This casing holds the motor and gear of a robot joint and carries the next link at its side. We need 600 a year and have no die-casting tools.

- Datum: joint axis z crosses side axis x.
- Front face at z = −81. Gear Ø142 seats at z = −33, with twelve M5 screws on Ø132 reaching z = −19.5.
- Behind it, on the same axis: a pressed ring Ø121 to z = −28, a stator stack Ø115 to z = 10.5 with windings 5 mm beyond, and a bearing Ø37 × 7 from z = 17, backed by a 1 mm wave spring.
- A plate sits at z = 42 on three M3 screws, radius 62, at 90°, 210° and 330°.
- A Ø150 cap closes the rear on a plane 65 mm up the axis, tilted 12°, high toward +x.
- Side link: Ø136 spigot, 12 deep from x = 93.8, twelve radial M4 countersunk screws under a band that sits on Ø145.
- Cables pass from rear to side.
- Peak load 433 Nm; dust and splashes.

Two crossing barrels with a cored rear room call for a casting, and without dies that means sand. A356 pours well at the 4.5 mm rear wall.

The seats must share one axis, so I let them step down from the front: 142, 121, 115.1, 113 and 37.02 mm. One clamping then bores them all. The wall round the gear is 4 mm, and the M5 threads sit in the thicker ring behind its seat.

The side port is Ø148 and rises to z = 74. The tilted rim passes over it at z = 81 and falls to 49 on the far side, which saves casting and opens the rear for work. A 24 × 37 mm window leads the cables into the port, and a Ø8 hole in the bulkhead passes the motor's leads.

At the port's lip, Ø145 over 136, 433 Nm of bending gives 6.4 MPa before the screw holes. The barrels meet in a 6.5 mm blend. Powder coat protects the outside; the seats stay bare.

The part in build123d (millimetres):

```python
"""Large housing."""

from collections import namedtuple
from dataclasses import dataclass
from functools import cache
from math import cos, radians, sin
from build123d import *

SHOULDER_OFFSET = 176
LEAD = 0.5  # lead-in chamfer
GLUE_PLAY = 0.1
BEARING_PRESS = 0.01
PITCH = {2: 0.4, 2.5: 0.45, 3: 0.5, 4: 0.7, 5: 0.8, 6: 1, 8: 1.25, 10: 1.5}
CLEAR = {2.5: 2.9, 3: 3.4, 4: 4.5, 5: 5.5, 6: 6.6, 8: 8.5, 10: 11}
SUNK_HEAD = 2.24  # ISO 10642: head over thread
BEARINGS = {"6801": (12, 21, 5), "6803": (17, 26, 5), "6804": (20, 32, 7), "6805": (25, 37, 7), "6806": (30, 42, 7), "7201": (12, 32, 10)}
Ring = namedtuple("Ring", "circle count thread length")  # a circle of screws
Port = namedtuple("Port", "name d bore depth count thread length")
LARGE_PORT = Port("Large", 148, 136, 12, 12, 4, 10)
BAND_WALL = 1.5
PORT_LEDGE = 3
SCREW_SINK = 0.4
TURNING_GAP = 1.2
BOSS_ANGLES = (90, 210, 330)
POST_HEIGHT = 7
PLATE = 6
BOARD = 1.6
STAR = 2
CLUTCH, WASHER, CONE = 8, 1, 0.25  # the brake's slip clutch: its length, a friction washer, the disc spring's cone as fitted
SPRING = 1  # wave spring as fitted
DISC = 1
READER = 3
READER_GAP = 1
LEAD_ANGLE, LEAD_HOLE = 30, 8  # the motor's wires pass the bulkhead
WINDOW = 24  # cable window into the side port
SEAL = 4
TUBE_SEAL = 3  # width of the lip seal between motor shaft and cable tube
SHAFT_NOSE = 4
END_WINDING = 5
SHIELD_REBATE = (1.5, 0.75)
Shaft = namedtuple("Shaft", "name tube tube_wall bore tube_seal nose flange seal rotor tail flats groove washer front rear steady disc pin wave")
ARM_SHAFT = Shaft("Arm", tube=17, tube_wall=1.5, bore=18.5, tube_seal=23, nose=28, flange=47, seal=32, rotor=28, tail=24, flats=22, groove=22.9, washer=40,
                  front="6806", rear="6805", steady="6803", disc=42, pin=27, wave=Ring(39, 4, 3, 12))


@dataclass(eq=False)
class Size:
    """One of the three sizes of joint."""

    name: str
    d: float  # housing
    front: float  # side port's axis to the front face
    reach: float  # axis to the end of the side port
    rim: float  # height of the slanted rim on the axis
    slant: float
    top: float  # of the cap
    taper: float  # of the cap's side
    blend: float
    wall: float
    port: Port
    output: Port
    gear: int
    gear_d: float
    spline_d: float
    gear_lengths: tuple  # room for the seal, circular spline, crossed roller bearing, flexspline's brim
    rollers: tuple  # their circle, and half their diagonal
    dowel: float
    gear_screws: Ring
    flange_screws: Ring
    flange_rim: float
    shield: float
    stator: tuple  # outside, bore, length
    bulkhead: float
    shaft: Shaft
    post: float  # radius of the posts and bosses
    standoff: float
    grams: tuple  # crossed roller bearing, gear set, stator, rotor
    torque: tuple  # motor, rated, peak
    speed: float
    clutch: tuple  # the disc spring's thickness and free height
    amps: int  # in each motor phase at peak torque, rms
    wire: float  # over a motor wire's insulation
    plugs: dict  # where the wires leave the power plugs on the board, and the way that each plug is drawn out
    plug_length: float  # from there to the socket's pins
    thermistor: tuple  # its socket on the board: radius, angle

    def __post_init__(self):
        """The levels along the axis, from the output to the cap."""
        seal, spline, bearing, brim = self.gear_lengths
        self.z_spigot = -self.front - TURNING_GAP - self.output.depth
        self.z_floor = -self.front - 1
        self.z_spline = seal - self.front
        self.z_bearing = self.z_spline + spline
        self.z_brim = self.z_bearing + bearing
        self.z_seat = self.z_brim + brim
        self.z_shield = self.z_seat + self.shield
        self.z_wave = self.z_spline + self.shaft.wave.length
        self.z_nose = self.z_wave - SHAFT_NOSE
        self.z_tube_seal = self.z_nose + LEAD + TUBE_SEAL
        self.z_front_bearing = self.z_shield - BEARINGS[self.shaft.front][2]
        self.z_shaft_seal = self.z_front_bearing - 3 - SEAL
        self.z_stator = self.z_shield + 1.5
        self.z_bulkhead = self.z_stator + self.stator[2] + 1.5
        self.z_back = self.z_bulkhead + self.bulkhead
        self.z_spring = self.z_bulkhead + BEARINGS[self.shaft.rear][2]
        self.z_hub = self.z_spring + SPRING + 3
        self.z_clutch = self.z_hub + 1
        self.z_star = self.z_clutch + WASHER
        self.z_circlip = self.z_star + STAR + WASHER + CONE + self.clutch[0]
        self.z_disc = self.z_clutch + CLUTCH
        self.z_plate = self.z_disc + DISC + READER_GAP + READER
        self.z_board = self.z_plate + PLATE + POST_HEIGHT
        self.z_cap = self.z_board + BOARD + self.standoff
        self.pitch_d = 2.54 * self.gear
        self.pilot_d = round(self.pitch_d) + 4
        self.shield_d = self.stator[0] + (3 if self.gear < 25 else 6)
        self.shield_ring = round(self.shield_d - 2 * SHIELD_REBATE[0])
        self.bore = self.d - 2 * self.wall
        self.flat = self.post - 1  # plate and board leave a way for the cables here
        self.pedestal = (self.flat - 9, 15, 0.66 * self.post)  # under the transistors: x of its middle, length, width
        self.rim_plane = Plane((0, 0, self.rim), x_dir=(cos(radians(self.slant)), 0, sin(radians(self.slant))), z_dir=(-sin(radians(self.slant)), 0, cos(radians(self.slant))))


LARGE = Size("Large", d=150, front=81, reach=SHOULDER_OFFSET - 81 - TURNING_GAP, rim=65, slant=12, top=94, taper=5.5, blend=6.5, wall=4.5, port=LARGE_PORT, output=LARGE_PORT,
             gear=32, gear_d=142, spline_d=110, gear_lengths=(7, 14, 23, 4), rollers=(110, 4.5), dowel=24, gear_screws=Ring(132, 12, 5, 40), flange_screws=Ring(100, 16, 5, 30), flange_rim=7,
             shield=5, stator=(115, 70, 42), bulkhead=5, shaft=ARM_SHAFT, post=62, standoff=25, grams=(1300, 900, 1050, 380), torque=(4.5, 330, 433), speed=120, clutch=(0.8, 1.9),
             amps=24, wire=2.8, plugs={"tube": (-6, 38, 270), "port": (38, -40, 0), "motor": (19, 29, 180)}, plug_length=20, thermistor=(60, 110))


def polar(radius, angle, z=0):
    return Vector(radius * cos(radians(angle)), radius * sin(radians(angle)), z)


def angles(count):
    """Evenly spaced, half a step off the x axis."""
    return [(k + 0.5) * 360 / count for k in range(count)]


def circle_of(ring, z):
    return [polar(ring.circle / 2, a, z) for a in angles(ring.count)]


def radial(count, d, z):
    """Planes that look outward from a cylinder about z."""
    return [Plane(polar(d / 2, a, z), x_dir=(0, 0, 1), z_dir=polar(1, a)).location for a in angles(count)]


def section(*corners):
    """Half section of a round piece. A corner is (diameter, z), or (diameter, z, chamfer)."""
    points, outline = [Vector(c[0] / 2, c[1]) for c in corners], []
    for k, corner in enumerate(corners):
        neighbours = (points[k - 1], points[(k + 1) % len(points)])
        outline += [points[k] + (n - points[k]).normalized() * corner[2] for n in neighbours] if len(corner) > 2 else [points[k]]
    with BuildSketch(Plane.XZ) as sketch:
        Polygon(*outline, align=None)
    return sketch.sketch


def annulus(bore, outside, z0, z1):
    return section((bore, z0), (outside, z0), (outside, z1), (bore, z1))


def drill(places, d, depth, point=None):
    """Holes down from each place. With point, the diameter of the drill whose cone ends a blind hole."""
    end = [(point, -depth), (0, -depth - 0.3 * point)] if point else [(0, -depth)]
    hole(places, section((0, 0), (d, 0), *([] if point == d else [(d, -depth)]), *end))


def tap(places, thread, depth):
    """Blind tapped holes: the thread at its major diameter, then three pitches of the tap drill and its point."""
    core, end = thread - PITCH[thread], depth + 3 * PITCH[thread]
    hole(places, section((0, 0), (thread, 0), (thread, -depth), (core, -depth), (core, -end), (0, -end - 0.3 * core)))


def countersink(places, thread, depth, sink=0.0):
    mouth = SUNK_HEAD * thread + 2 * sink
    hole(places, section((0, 0.5), (mouth + 1, 0.5), (CLEAR[thread], (CLEAR[thread] - mouth) / 2), (CLEAR[thread], -depth), (0, -depth)))


def hole(places, half_section):
    cutter = Solid.revolve(half_section.face(), 360, Axis.Z)
    add([cutter.moved(p if isinstance(p, Location) else Location(p)) for p in places], mode=Mode.SUBTRACT)


def lip_d(port):
    return port.d - 2 * BAND_WALL


def lip_screws(port, sink=0.0):
    """The radial screws of a lip whose mouth lies at z = 0 and looks up."""
    return radial(port.count, lip_d(port) - 2 * sink, -port.depth / 2)


@cache
def lip_cut(port):
    """What machining takes from a lip: the band's seat, the bore and the countersunk holes."""
    with BuildPart() as ring:
        revolve(section((port.bore, -port.depth), (lip_d(port), -port.depth), (lip_d(port), 0), (port.bore, 0, LEAD)))
        countersink(lip_screws(port), port.thread, port.length, SCREW_SINK)
    with BuildPart() as cut:
        revolve(annulus(0, port.d + 6, -port.depth, 1))
        add(ring.part, mode=Mode.SUBTRACT)
    return cut.part


def port_mouth(reach):
    return Location((reach, 0, 0), (0, 90, 0))


def tee(s, port, front, stock=0.0):
    """The outside of a housing: a barrel and a side port, blended, under the slanted rim."""
    with BuildPart() as body:
        Cylinder(s.d / 2, 2 * s.d, rotation=(0, 0, 180))
        with BuildSketch(Plane.YZ):
            Circle(port.d / 2)
        extrude(amount=s.d)
        fillet(body.edges().filter_by(GeomType.BSPLINE), s.blend)
        split(bisect_by=s.rim_plane.offset(stock), keep=Keep.BOTTOM)
        split(bisect_by=Plane.XY.offset(-front - stock), keep=Keep.TOP)
        split(bisect_by=Plane.YZ.offset(s.reach + stock), keep=Keep.BOTTOM)
    return body.part


@cache
def housing_room(s, stock=0.0):
    """The cored room behind the bulkhead, the side port, and the cable window between them"""
    hub = BEARINGS[s.shaft.rear][1] + 9
    port_r = s.port.bore / 2 - PORT_LEDGE
    with BuildPart() as room:
        with BuildSketch(Plane.YZ):
            Circle(port_r)
        extrude(amount=s.reach + 2 * stock + 1)
        Cylinder(s.d / 2, 2 * s.d, rotation=(0, 0, 180), mode=Mode.SUBTRACT)
        revolve(section((0, s.z_hub + stock), (hub, s.z_hub + stock), (hub + 3, s.z_back), (s.bore, s.z_back, 2), (s.bore, s.top), (0, s.top)))
        with BuildSketch(Plane.YZ.offset(s.bore / 2 - 4)):
            with Locations((0, (s.z_back + port_r) / 2)):
                RectangleRounded(WINDOW, port_r - s.z_back - 6, 5)
        extrude(amount=s.wall + 6)
        with Locations([polar(s.post, a, s.z_back) for a in BOSS_ANGLES]):
            Cone(5, 4.5, s.z_plate + stock - s.z_back, align=(Align.CENTER, Align.CENTER, Align.MIN), mode=Mode.SUBTRACT)
    return room.part


def housing_bore(s):
    """The seats that are bored from the front in one clamping: gear, shield, stator and rear bearing"""
    stator, bearing = s.stator[0] + GLUE_PLAY, BEARINGS[s.shaft.rear][1] + 2 * BEARING_PRESS
    stack_end, lip = s.z_stator + s.stator[2] - END_WINDING, s.z_spring + SPRING
    return [(s.gear_d + 2 * LEAD, -s.front), (s.gear_d, LEAD - s.front), (s.gear_d, s.z_seat), (s.shield_d, s.z_seat, 0.3), (s.shield_d, s.z_shield), (stator, s.z_shield, 0.3),
            (stator, stack_end), (s.stator[0] - 2, stack_end), (s.stator[0] - 2, s.z_bulkhead), (bearing, s.z_bulkhead, LEAD), (bearing, lip), (bearing - 5, lip), (bearing - 5, s.z_hub + 3)]


def gear_thread_depth(s):
    return s.gear_screws.length - (s.z_seat - s.z_bearing) + 2


def lead_hole(s, z):
    return polar(s.stator[0] / 2 - 6, LEAD_ANGLE, z)


s = LARGE

with BuildPart() as housing:
    add(tee(s, s.port, s.front))
    add(housing_room(s), mode=Mode.SUBTRACT)
    revolve(section((0, -s.front), *housing_bore(s), (0, s.z_hub + 3)), mode=Mode.SUBTRACT)
    add(lip_cut(s.port).moved(port_mouth(s.reach)), mode=Mode.SUBTRACT)
    tap([Location(p, (180, 0, 0)) for p in circle_of(s.gear_screws, s.z_seat)], s.gear_screws.thread, gear_thread_depth(s))
    tap([polar(s.post, a, s.z_plate) for a in BOSS_ANGLES], 3, 7)
    drill([lead_hole(s, s.z_hub)], LEAD_HOLE, s.z_hub - s.z_bulkhead + 1)

result = housing.part
```
